- Job: close one slot of a wound stator and separate the two coils in it, which belong to different phases with inverter pulses of about 650 V between them.
- The slot lies between two teeth 30° apart, each 9.5 wide. Radii are measured along a tooth's middle from the motor's axis.
- Slot mouth 3 wide; backs of the tooth shoes at 36.6; yoke at 51.
- A 0.25 film lines the slot and the shoes' backs, and stands out 2 mm at both ends of the 85 mm stack.
- The coils start at 37.8 and leave a 3 mm lane down the slot's middle.
- Pushed in endways after winding, then varnished; up to 155 °C.
- 36,000 a year.

Two jobs in one slot suggest a T: the head shuts the mouth, and the web parts the phases. The section is constant, so I saw it from a PPS-GF40 profile, which stands the heat and the varnish.

The head is 0.8 thick. It lies on the film at 36.85 and ends at 37.65, 0.15 short of the coils. Its two wings each lean 15°, so each lies flat on its own shoe. They stop 0.5 from the film on the tooth's side.

The web is 1 mm thick in the 3 mm lane, so 1 mm stays free on each side when it is pushed past the wires. Its corners stop 0.3 short of the film at the bottom. I cut the piece 89 long, level with the film's ends, so the barrier also covers the corners of the stack.

CAD program (build123d, mm):

```python
"""Slot wedge. A T: its head lies on the liner's lips and shuts the slot, its web parts the two phases."""

import math
from build123d import *

SHEET = 0.5
SHEETS = 170
STACK = SHEET * SHEETS
SLOTS = 12
TOOTH_W = 9.5
SHOE_R = 36.6
YOKE_R = 51
FILM = 0.25
FILM_OUT = 2
WEDGE_T, WEDGE_WEB, WEDGE_PLAY = 0.8, 1, 0.5


def polar(r, angle):
    return r * math.cos(math.radians(angle)), r * math.sin(math.radians(angle))


def turn(point, angle):
    c, s = polar(1, angle)
    return point[0] * c - point[1] * s, point[0] * s + point[1] * c


HALF_SLOT = 180 / SLOTS
SLOT_DEPTH = YOKE_R / math.cos(math.radians(HALF_SLOT))


def beside_tooth(r, v):
    """A point at r along a tooth and v beside its middle, seen from the slot that lies on the x axis."""
    return turn((r, v), -HALF_SLOT)


def slot_width(r):
    """From a tooth's middle to its slot's middle, at r along the tooth."""
    return r * math.tan(math.radians(HALF_SLOT))


def both_sides(half):
    return half + [(x, -y) for x, y in half[::-1] if abs(y) > 1e-6]


def beside_lane(r, lane):
    """From a tooth's middle to the side of a lane down its slot."""
    return slot_width(r) - lane / 2 / math.cos(math.radians(HALF_SLOT))


LINER_L = STACK + 2 * FILM_OUT
WEDGE_IN, WEDGE_OUT, WEDGE_END = SHOE_R + FILM, SHOE_R + FILM + WEDGE_T, TOOTH_W / 2 + FILM + WEDGE_PLAY
WEDGE_OUTLINE = both_sides([beside_tooth(WEDGE_IN, slot_width(WEDGE_IN)), beside_tooth(WEDGE_IN, WEDGE_END), beside_tooth(WEDGE_OUT, WEDGE_END),
                            beside_tooth(WEDGE_OUT, beside_lane(WEDGE_OUT, WEDGE_WEB)), (SLOT_DEPTH - FILM - WEDGE_PLAY, -WEDGE_WEB / 2)])

with BuildPart() as wedge:
    with BuildSketch():
        Polygon(*WEDGE_OUTLINE, align=None)
    extrude(amount=LINER_L, dir=(0, 0, 1))

result = wedge.part
```
